Water tank for a window robot: 50 ml of water with detergent, 60,000 a year. Datum: the robot's centre on the glass; x across, y along, z away from the glass, mm.

- Inboard side: open, to be welded to an ABS lid 47 x 43.4 at x -25.5 (y 50 to 97, z 19.6 to 63).
- Filling: through a ⌀10.5 hole in the robot's side wall, centre y 68, z 27.5; the wall is 2 thick with its outer face at x -66.5. A 10 x 1.5 O-ring seals behind the wall, squeezed to 1.2. A silicone plug with an 8.1 stem goes in from outside; its bead springs out 6 behind that face.
- Fixing: screws 2.9 in bosses at (-39, 45) and (-46, 102), tops at z 27.5.
- Room for the body: y 49 to 98, from z 19 up to a sloping shell, z 64 at x -25.5 and 48 at x -62.

Pushing the plug in must not shift the tank.

The shell falls away outboard, so the tank narrows the same way, in four sections from 47 x 43.4 mm at the mouth to 37 x 26.7 at the far end. That uses the room and also gives the draft to pull a core out through the open side. With 1.5 mm walls it holds about 51 ml, so there is nothing to spare. ABS matches the lid for welding.

The filler neck is 10 mm outside and passes through the wall's hole. A 13.6 mm collar stands 1.2 mm behind the wall and squeezes the O-ring. The bore is 7.5 mm, which grips the 8.1 mm plug, and the neck is 6 mm long, so the bead locks behind it.

Both the O-ring and a thumb on the plug push the tank inboard. The two lugs therefore have slots that open inboard, and their closed ends bear on the screws. The tank is lowered in, slid outboard into the hole and screwed down; the screws' shanks then hold it, not friction.

The part in CadQuery (millimetres):

```python
"""Tank."""

import math
import cadquery as cq

DISC_Y = 75
WALL = 2
DRAFT = 1
CLEAR = 3.3
CORD_FITTED = 1.2
FILLER_AT = (-66.5, 68, 27.5)
FILLER_D = 10
FILLER_BORE = 7.5
TANK = [(-25.5, 50, 97, 19.6, 63, 6), (-44, 50.2, 96.8, 19.9, 59, 8), (-56, 51, 95.5, 20.1, 53, 9), (-62, 54.5, 91.5, 20.3, 47, 9)]  # x, y0, y1, z0, z1, corner
TANK_WALL, TANK_SCREWS, LUG_Z = 1.5, [(-39, 45), (-46, 102)], 27.5


def rounded(width, height, corner):
    return cq.Sketch().rect(width, height).vertices().fillet(corner)


def tank_section(row, inset, shift=0):
    x, y0, y1, z0, z1, corner = row
    outline = rounded(y1 - y0 - 2 * inset, z1 - z0 - 2 * inset, corner - inset)
    return outline.moved(cq.Location(((y0 + y1) / 2, (z0 + z1) / 2, x + shift)))


def tank_body(inset):
    sections = [tank_section(row, inset, inset * share) for row, share in zip(TANK, (0, 0, 0.4, 1))]
    return cq.Workplane("YZ").placeSketch(*sections).loft(ruled=True)


NECK_L = TANK[-1][0] - FILLER_AT[0]


def lug_slots():
    """They open inboard, and their ends rest on the screws: so the tank can't give way to the seal or the plug."""
    return (
        cq.Workplane("XY", origin=(0, 0, LUG_Z - 0.3))
        .pushPoints([(x + 2.7, y) for x, y in TANK_SCREWS])
        .slot2D(CLEAR + 5, CLEAR)
        .extrude(WALL + 0.6)
    )


def turned(profile):
    """A round body on the filler's axis, from (depth from the mouth, radius) points."""
    return cq.Workplane("XY", origin=FILLER_AT).polyline(profile).close().revolve(360, (0, 0, 0), (1, 0, 0))


tank = tank_body(0)
for x, y in TANK_SCREWS:  # forked lugs
    inward = math.copysign(1, DISC_Y - y)
    root = cq.Plane(origin=(x + 3.5, y + 1.2 * inward, LUG_Z + WALL / 2), xDir=(0, 1, 0), normal=(-1, 0, 0))
    tank = tank.union(cq.Workplane(root).placeSketch(rounded(9.8, WALL + 0.08, 0.3)).extrude(8, taper=0.6))
tank = tank.cut(lug_slots())

# neck, and the collar behind its O-ring
collar_at = WALL + CORD_FITTED
collar_r = FILLER_D / 2 + 1.8
neck_slope = math.tan(math.radians(0.6))
neck = turned([
    (0, 0),
    (0, FILLER_D / 2),
    (collar_at, FILLER_D / 2 + collar_at * neck_slope),
    (collar_at, collar_r),
    (NECK_L, collar_r + (NECK_L - collar_at) * math.tan(math.radians(DRAFT))),
    (NECK_L, 0),
])
tank = tank.union(neck)
tank = tank.cut(tank_body(TANK_WALL))

# filler bore, with a lead-in
bore_end = NECK_L + TANK_WALL + 0.5
bore = turned([
    (0, 0),
    (0, FILLER_BORE / 2 + 0.4 * math.tan(math.radians(35))),
    (0.4, FILLER_BORE / 2),
    (bore_end, FILLER_BORE / 2),
    (bore_end, 0),
])
result = tank.cut(bore)
```
